- Job: upper cover of the leading segment of a walking robot, with a rounded front. It closes the drive from above.
- Datum: line shaft axis at the segment's middle; x forward, y left, z up, in mm.
- Tray below: four sockets with floors at z = -6.6. A 6 mm one at (6, 10.6) locates; a 6 by 6.4 slot at (-16, -10.6) points at it; those at (6, -10.6) and (-16, 10.6) are 6.4. Screws of 2.5 mm come up through them.
- Gearmotor: 12 wide, x = -23 to 1, top at z = 12.25.
- Terminal block: x = -15 to 0, y = -24.6 to -17, top at z = 12.8. Its screws are turned from above.
- Two 3 mm lamps at (43, ±13), tips at z = 13.6.
- Leg axle at x = 16.5, z = -11, in 7 mm bushes; leg hubs begin at y = ±29.5.
- Line shaft: its front end turns in a 4.5 mm bush at x = 24.8 to 27.
- Segment behind: yaws and pitches 20 degrees each way about x = -37.5, and rolls 10. If the trunk sags to 24 degrees, a 4 mm wide lug on the joint stops against the tongue's end, at z = 9 to 11. Its horns reach x = -36 at y = ±22. The joint's 8 mm neck lies at x = -24.8 to -28, with a 10.6 mm flange, 1 mm thick, at its inner end.
- Dry, indoors; 5 a year.

Five covers a year don't pay for a mould, so this one is printed in ASA. It lies with its deck on the bed, and all its seats open upward.

The deck is 2 mm thick with its top at z = 13, and the flanks are 1.8 mm. The motor stands 1.25 mm higher than the deck's underside, so a window of 24.7 by 12.4 mm lets it through. The terminal block stands 1.8 mm higher than the underside, and has a window of 21 by 10 mm. The lamps pass 3.3 mm holes, countersunk from below to lead them in.

Four pillars of 5.8 mm stand in the tray's sockets, with 2 mm pilot holes for the screws. Only the 6 mm socket and the slot fit closely, so errors in the printed distances don't jam the pair.

At the rear, a blunt tongue and two ears leave a notch in which the horns behind can swing. The joint's lug would pass under the 2 mm deck, so a pad 13.2 mm wide thickens the tongue's end, at x = -31.5, down to z = 9. The upper halves of the seats for the joint's neck, the line shaft's front bush and the axle's bushes are part of the print. Under the nose, the edge rises 10.8 mm toward the tip.

The part in FreeCAD (millimetres):

```python
"""Head shell."""

import math

import FreeCAD as App
import Part
from FreeCAD import Vector

SIDES = (-1, 1)  # right, left
HALF_WIDTH, DECK, DECK_T, WALL, EDGE = 29, 13, 2, 1.8, 0.5
CEILING, INSIDE = DECK - DECK_T, HALF_WIDTH - WALL
TONGUE_X, TONGUE_Y, NOTCH_X, NOTCH_Y, EAR_X, EAR_TIP = -31.5, 10, -24.5, 22, -36, 0.8
STEP_X, HORN_X = 27, 39
EAR_CUT, NOSE_CUT = (8, 7), (10, 8)  # length and height of the lower corners' bevels
HEAD_X, HEAD_Y, CHIN_Z = 59.5, 26.5, 0
MOTOR_WINDOW = (-23.5, 1.2, -6.2, 6.2)  # x from, x to, y from, y to
SIDE_WINDOW = (-18, 3, -25.5, -15.5)
CROSS_SLOTS = [(x - 2, x + 2, 14.5, 26) for x in (4, 23)]
DECK_HOLE, DECK_HOLE_D = (-14, 19), 3
EYE_X, EYE_Y, EYE_D = 43, 13, 3.3
FIT, LEAD_IN = 0.2, 0.5  # play in a printed seat, and the chamfer of its mouth
AXLE_X, AXLE_Z = 16.5, -11
SKIRT, FLOOR_T = AXLE_Z, 1.6
FLOOR, SEAM = SKIRT + FLOOR_T, SKIRT + FIT
BULKHEAD_IN, BOSS_X, BOSS_Y, BULKHEAD_Y = 24.8, 28, 6.6, 16.5  # the bulkheads end at STEP_X, their bosses at BOSS_X; they part on the line shaft's axis
RIB_T = 1.6
MOTOR_X, ROOM_Y, ROOM_WALL, POST_TOP = 1, 8, 1.2, 5
PLATE_T = 1.52
PLATE_Y = 7.2
PILLARS = [(x, side * 10.6) for x in (-16, 6) for side in SIDES]
BOSS_D = 5.8
PILOT_D = 2
PAD_D = 8.2
PAD_RIM = -5.4
PAD_TOP = -6.6
CASE_FLAT = 6
CHEEK_Y = 25
MESH_ROOM = 0.1
WHEEL_W = 6
DOG_D = 10
DOG_T = 4
DOG_GAP = 0.1
RIDGE_H = 1
COIL_L = 11
DOG_Z = -WHEEL_W / 2 - DOG_GAP  # along the axle, toward the right
COIL_Z = DOG_Z - DOG_T - COIL_L
GEAR_MODULE = 0.4
PINION_TEETH = 15
GEAR_TEETH = 21
GEAR_SHIFT = 0.2
GEAR_W = 3.6
GEAR_X = 5.5
MOTOR_Z = GEAR_MODULE * (PINION_TEETH + GEAR_TEETH) / 2 + MESH_ROOM / 2
PINION_OD = GEAR_MODULE * (PINION_TEETH + 2 + 2 * GEAR_SHIFT)
SHAFT_BUSH = (3, 4.5, 3, 7.5, 0.75)  # bore, outside, length, flange, flange's thickness
AXLE_BUSH = (5, 7, 5, 11, 1)
AXLE_CLIP = (4, 9, 0.7)
CLIP_PLAY = 0.05
AXLE_GROOVES = [z - CLIP_PLAY / 2 for z in (COIL_Z - AXLE_CLIP[2], WHEEL_W / 2)]  # behind the clutch's spring and the wheel
FLANGE_ROOM_D, FLANGE_ROOM_Y = AXLE_BUSH[3] + 0.6, CHEEK_Y - 2.4
TROUGH = {-1: (AXLE_BUSH[1] + FIT, -7.4), 1: (FLANGE_ROOM_D, PAD_RIM)}  # width, top
COVER_Y = ROOM_Y - ROOM_WALL
COVER_T = 1
KEEPER_Y = 13.5
KEEPER_H = 8
LUG_PAD_Z = 9
STEM_D = 8
FLANGE_D = 10.6
FLANGE_T = 1
SPRING_Y = 9.6
BEAD_X = 24.4
POST_R = 2.8
POST_FLOOR = 1.4


def block(x0, x1, y0, y1, z0, z1):
    """A box between limits."""
    return Part.makeBox(abs(x1 - x0), abs(y1 - y0), abs(z1 - z0), Vector(min(x0, x1), min(y0, y1), min(z0, z1)))


def post(x, y, d, z0, z1):
    return Part.makeCylinder(d / 2, z1 - z0, Vector(x, y, z0))


def along_x(y, z, d, x0, x1):
    return Part.makeCylinder(d / 2, abs(x1 - x0), Vector(min(x0, x1), y, z), Vector(1, 0, 0))


def along_y(x, z, d, y0, y1):
    return Part.makeCylinder(d / 2, abs(y1 - y0), Vector(x, min(y0, y1), z), Vector(0, 1, 0))


def prism(corners, direction):
    """A polygon, extruded."""
    points = [Vector(*corner) for corner in corners]
    return Part.Face(Part.makePolygon(points + points[:1])).extrude(Vector(*direction))


def plan(left, inset=0.0):
    """The shell seen from above; left lists the corners of its rear's left half, inset steps in from its flanks."""
    ellipse = Part.Ellipse(Vector(STEP_X, 0, 0), HEAD_X - STEP_X - inset, HEAD_Y - inset)
    end = math.acos(-inset / ellipse.MajorRadius)  # where the ellipse meets the step
    start = ellipse.value(end)
    half = [(start.x, start.y), (STEP_X - inset, HALF_WIDTH - inset), *left]
    points = [Vector(x, y, 0) for x, y in half] + [Vector(x, -y, 0) for x, y in half[::-1]]
    arcs = [ellipse.toShape(-end, 0), ellipse.toShape(0, end)]
    return Part.Face(Part.Wire(Part.makePolygon(points).Edges + arcs))


def bulkhead_boss():
    """Thickens the rear bulkhead round the neck of the socket, from the parting plane to the ceiling."""
    # it runs out under the tongue, as a pad for the socket's lug
    corners = [(STEP_X, FIT), (BOSS_X, FIT), (BOSS_X, 6), (-TONGUE_X, LUG_PAD_Z), (-TONGUE_X, CEILING), (STEP_X, CEILING)]
    return prism([(-x, -BOSS_Y, z) for x, z in corners], (0, 2 * BOSS_Y, 0))


def gussets(inner, y, foot, tip, length):
    """A pair of ribs behind a bulkhead: length long at the height foot, running out at the height tip."""
    corners = [(inner, foot), (inner - math.copysign(length, inner), foot), (inner, tip)]
    return [prism([(x, side * y, z) for x, z in corners], (0, side * RIB_T, 0)) for side in SIDES]


def mouth(origin, across, width, along):
    """The lead-in on either side of a seat that starts at origin and runs along a vector."""
    half = [(width / 2 - LEAD_IN, -2 * LEAD_IN), (width / 2 + LEAD_IN, 0), (width / 2 - LEAD_IN, 2 * LEAD_IN)]
    corners = half + [(-u, -v) for u, v in half]
    return prism([origin + across * u + Vector(0, 0, v) for u, v in corners], along)


def seats():
    """Seats of the bushes and of the socket, and room for the clutch. Shell and tray each hold one half."""
    d = AXLE_BUSH[1] + FIT
    cuts = [along_y(AXLE_X, AXLE_Z, d, -HALF_WIDTH - 1, HALF_WIDTH + 1)]
    cuts.append(mouth(Vector(AXLE_X, -HALF_WIDTH, AXLE_Z), Vector(1, 0, 0), d, (0, 2 * HALF_WIDTH, 0)))
    cuts += [along_y(AXLE_X, AXLE_Z, FLANGE_ROOM_D, side * FLANGE_ROOM_Y, side * CHEEK_Y) for side in SIDES]
    cuts.append(along_y(AXLE_X, AXLE_Z, DOG_D + 1, 0, DOG_T - DOG_Z + 1.5 * RIDGE_H))
    cuts.append(along_y(AXLE_X, AXLE_Z, AXLE_CLIP[1] + 1, 0, 1 - AXLE_GROOVES[0]))
    for inner, reach, d in [(-BULKHEAD_IN, -BOSS_X, STEM_D + FIT), (BULKHEAD_IN, STEP_X, SHAFT_BUSH[1] + FIT)]:
        cuts.append(along_x(0, 0, d, inner, reach))
        cuts.append(mouth(Vector(inner, 0, 0), Vector(0, 1, 0), d, (reach - inner, 0, 0)))
    cuts.append(along_x(0, 0, FLANGE_D + 2 * FIT, -BULKHEAD_IN, -BULKHEAD_IN - FLANGE_T))
    return cuts


def posts(grow=0.0):
    """What stands up from the tray to hold the springs and the motor plate; grow gives the room for it in the shell."""
    solids, top = [], POST_TOP + grow
    for side in SIDES:
        y = side * SPRING_Y
        solids.append(block(-BEAD_X + POST_R + grow, -STEP_X, y - POST_R - grow, y + POST_R + grow, SKIRT - POST_FLOOR, top))
        solids.append(block(-BULKHEAD_IN, -STEP_X, y, side * BULKHEAD_Y, FLOOR, top))
        solids.append(block(MOTOR_X - ROOM_WALL - grow, MOTOR_X + PLATE_T + ROOM_WALL + grow, side * (MOTOR_WINDOW[3] - grow), side * (PLATE_Y + ROOM_WALL + grow), FLOOR, top))
    return solids


def shell():
    """Deck, flanks and the upper halves of all seats."""
    # ears and tongue leave the notch between them free for the nose behind
    rear = [(EAR_X, HALF_WIDTH), (EAR_X, HALF_WIDTH - EAR_TIP), (NOTCH_X, NOTCH_Y), (TONGUE_X, TONGUE_Y)]
    part = plan(rear).translated(Vector(0, 0, SEAM)).extrude(Vector(0, 0, DECK - SEAM))
    part = part.makeChamfer(EDGE - 0.1, [e for e in part.Edges if e.BoundBox.ZMin > DECK - EDGE])

    # the ears thin out toward their tips
    hollow = plan([(NOTCH_X, INSIDE), (EAR_X, HALF_WIDTH - EAR_TIP)], WALL)
    part = part.cut(hollow.translated(Vector(0, 0, SKIRT)).extrude(Vector(0, 0, CEILING - SKIRT)))

    # bevels under ears and nose
    bevels = [
        [(EAR_X, SKIRT), (EAR_X + EAR_CUT[0], SKIRT), (EAR_X, SKIRT + EAR_CUT[1])],
        [(HORN_X - NOSE_CUT[0], SKIRT), (HEAD_X, SKIRT), (HEAD_X, CHIN_Z)],
    ]
    part = part.cut([prism([(x, -HALF_WIDTH, z) for x, z in bevel], (0, 2 * HALF_WIDTH, 0)) for bevel in bevels])

    rear_y = SPRING_Y + POST_R  # the rear bulkhead is narrow: the horns behind leave the wires room beside it in any bend
    added = [block(-BULKHEAD_IN, -STEP_X, -rear_y, rear_y, FIT, CEILING), block(BULKHEAD_IN, STEP_X, -ROOM_Y, ROOM_Y, FIT, CEILING)]
    added += [bulkhead_boss(), *gussets(-BULKHEAD_IN, rear_y - RIB_T, CEILING, POST_TOP + 2 * FIT, 6)]
    removed = []
    for side in SIDES:  # the gear room's walls keep wires and coarse dirt from the worm
        added.append(block(MOTOR_X + PLATE_T + FIT, BULKHEAD_IN - FIT, side * COVER_Y, side * ROOM_Y, FLOOR + FIT, CEILING))
        added.append(block(BULKHEAD_IN - FIT, BULKHEAD_IN, side * COVER_Y, side * ROOM_Y, FIT, CEILING))
        width, top = TROUGH[side]  # wall and keeper hold the trough's cover down
        foot, reach = top + COVER_T + FIT, width / 2 + ROOM_WALL + FIT
        removed.append(block(AXLE_X - reach, AXLE_X + reach, side * COVER_Y, side * ROOM_Y, FLOOR, foot))
        keeper = [(ROOM_Y, foot), (KEEPER_Y, foot), (KEEPER_Y, foot + COVER_T), (ROOM_Y, foot + KEEPER_H)]
        added.append(prism([(AXLE_X - RIB_T / 2, side * y, z) for y, z in keeper], (RIB_T, 0, 0)))
        # cheeks for the axle's bushes, sloped to print
        cheek = [(CHEEK_Y, SEAM), (INSIDE, SEAM), (INSIDE, 1), (CHEEK_Y, -2)]
        added.append(prism([(AXLE_X - CASE_FLAT, side * y, z) for y, z in cheek], (STEP_X - WALL - AXLE_X + CASE_FLAT, 0, 0)))
    part = part.fuse(added).removeSplitter()

    # a hollow over the pinion
    removed.append(along_x(0, MOTOR_Z, PINION_OD + 1.6, GEAR_X - 1, GEAR_X + GEAR_W + 1))
    part = part.cut(removed).cut(posts(FIT)).removeSplitter()

    for x, y in PILLARS:
        part = part.cut([post(x, y, PAD_D + 2 * FIT, SKIRT, PAD_RIM + FIT), block(x - BOSS_D / 2, x + BOSS_D / 2, 0, y, SKIRT, PAD_RIM + FIT)])
        tip = Part.makeCone(BOSS_D / 2 - LEAD_IN, BOSS_D / 2, LEAD_IN, Vector(x, y, PAD_TOP))
        part = part.fuse([post(x, y, BOSS_D, PAD_TOP + LEAD_IN, CEILING), tip]).removeSplitter()
        part = part.cut(post(x, y, PILOT_D, PAD_TOP, PAD_TOP + 8))
    part = part.cut(seats())

    windows = [block(*window, CEILING, DECK) for window in [MOTOR_WINDOW, SIDE_WINDOW] + CROSS_SLOTS]
    return part.cut(windows + [post(*DECK_HOLE, DECK_HOLE_D, CEILING, DECK)])


part = shell()
for side in SIDES:  # the eyes' holes, countersunk from inside
    sink = Part.makeCone(EYE_D / 2 + LEAD_IN, EYE_D / 2, LEAD_IN, Vector(EYE_X, side * EYE_Y, CEILING))
    part = part.cut([post(EYE_X, side * EYE_Y, EYE_D, CEILING, DECK), sink])

result = part.removeSplitter()
Part.show(result)
```
